Closing one side of a worm gearbox that aims a camera head, this part also carries one of the output shaft's two bearings, 25 × 37 × 7 mm, under about 250 N radially and 55 N along the shaft. Take the housing's flat face as datum: the housing has a 56 mm bore on the shaft's axis and four M3 threads on a 31.5 mm radius at 45°, the bearing must lie from 4 mm outside the face to 3 mm inside it, and the gear's 38 mm hub begins 6 mm inside, with a 28.8 mm neck reaching out to the bearing. The bearing must not move inward, an encoder reader lies on the outer face under two of the screws, the housing is 72 mm wide, and 160 are needed a year.

Gear mesh depends on this bearing sitting true to the housing, so the seat and the locating spigot belong in one turned piece. I turn it from 6061-T6 bar and drill the screw holes afterwards.

The spigot is 55.96 mm in the 56 mm bore and 5 mm long, which ends 1 mm short of the gear's hub. The flange is 70 mm across, inside the housing's width, and 4 mm thick, so its outer face is flush with the bearing.

The bearing seat is 36.984 mm, a light press on the outer ring, and 7 mm deep. Behind it a 2 mm shoulder with a 33 mm bore stops the ring from moving inward and still clears the 28.8 mm neck by about 2 mm all round.

Four 3.4 mm holes take the screws; two of them also hold the encoder reader. Outer corners are chamfered so that spigot and bearing start easily.

The model, in OpenSCAD:

```openscad
// Worm lid. z runs along the shaft into the housing, from the middle of the gear; the housing's flat face is at z = -21.

$fn = 180;

READER_R = 31.5;
BOX_Z = [-21, 25];
BOX_POCKET_D = 56;
BOX_POCKET_Z = 16;
BOX_SEAT = 37;
BOX_SHOULDER = 33;
BOX_BEARINGS = [-25, 18];
BOX_LID_D = 70;
PRESS = 0.016;
CLEAR_3 = 3.4;

edge = 0.5;
eps = 0.01;

bottom = BOX_BEARINGS[0];
top = -BOX_POCKET_Z;
lid_r = BOX_LID_D / 2;
spigot_r = (BOX_POCKET_D - 0.04) / 2;
seat_r = (BOX_SEAT - PRESS) / 2;
seat_top = bottom + 7;
shoulder_r = BOX_SHOULDER / 2;

// The lines (radius, z) of the turned piece, with every outer corner chamfered.
WORM_LID_OUT = [
    [lid_r - edge, bottom],
    [lid_r, bottom + edge],
    [lid_r, BOX_Z[0] - edge],
    [lid_r - edge, BOX_Z[0]],
    [spigot_r, BOX_Z[0]],
    [spigot_r, top - edge],
    [spigot_r - edge, top]
];
WORM_LID_IN = [
    [shoulder_r + edge, top],
    [shoulder_r, top - edge],
    [shoulder_r, seat_top + edge],
    [shoulder_r + edge, seat_top],
    [seat_r, seat_top],
    [seat_r, bottom + edge],
    [seat_r + edge, bottom]
];

module lid_bolts() {
    for (a = [45 : 90 : 315])
        rotate([0, 0, a])
            translate([READER_R, 0, bottom - eps])
                cylinder(d = CLEAR_3, h = top - bottom + 2 * eps);
}

difference() {
    rotate_extrude()
        polygon(concat(WORM_LID_OUT, WORM_LID_IN));
    lid_bolts();
}
```
